In a motor's spring-applied holding brake, a lined disc is squeezed against a fixed plate; this is that plate. The lining is a ring from 74 to 90 mm across and presses with 444 N, passing 5.5 N m into the plate. The plate rests on three spacers of 8 mm, on a 100 mm circle, 120° apart, with M4 screws through them. Midway between the spacers, on a 102 mm circle, sit the three M4 screws that hold the brake to the housing; their 7 mm heads must pass the plate, which is already on when they are driven. A toothed hub of 51 mm turns through its middle. The parts around it leave a bore of 112 mm, and the motor's winding begins 7 mm behind the friction face. The brake's working gap is only 0.25 mm, so the face must be flat. Yearly need: 20,000.

The friction face wants a flat steel ring slightly larger than the lining: 92 mm outside, 60 mm inside. The bore clears the 51 mm hub by 4.5 mm all round.

The three spacers lie farther out, so the ring grows three ears, 14 mm wide, that end on a 111 mm circle inside the 112 mm bore. A full disc of that size would add weight and cover the screws that hold the brake to the housing.

The winding is close, so the screw heads must not stand out. The holes are countersunk to 9 mm, about 2.3 mm deep in a plate of 3.8 mm. That keeps 3.2 mm of air to the winding.

Mild steel S235 is fine-blanked, drilled and countersunk. Both faces are then ground, because any error in flatness would come straight out of the 0.25 mm gap.

The model, in CadQuery:

```python
"""Counter plate."""

import cadquery as cq

SPACER_CIRCLE = 100
SPACER_ANGLE = 15
FIXING_HOLE = 4.5
ARMATURE_D = 111
COUNTER_D, COUNTER_BORE, COUNTER_T, COUNTER_EAR, SINK_D = 92, 60, 3.8, 14, 9


def counter_blank():
    armature = cq.Workplane("XY").circle(ARMATURE_D / 2).extrude(COUNTER_T)
    return (
        cq.Workplane("XY")
        .circle(COUNTER_D / 2)
        .extrude(COUNTER_T)
        .polarArray(SPACER_CIRCLE / 2, SPACER_ANGLE, 360, 3)
        .rect(COUNTER_EAR, COUNTER_EAR)
        .extrude(COUNTER_T)
        .intersect(armature)
        .edges("|Z")
        .filter(lambda e: abs(e.Center().y) > 0.1)
        .fillet(2.5)
    )


plate = (
    counter_blank()
    .faces(">Z")
    .workplane(origin=(0, 0, COUNTER_T))
    .hole(COUNTER_BORE)
    .polarArray(SPACER_CIRCLE / 2, SPACER_ANGLE, 360, 3)
    .cskHole(FIXING_HOLE, SINK_D, 90)
)

result = plate
```
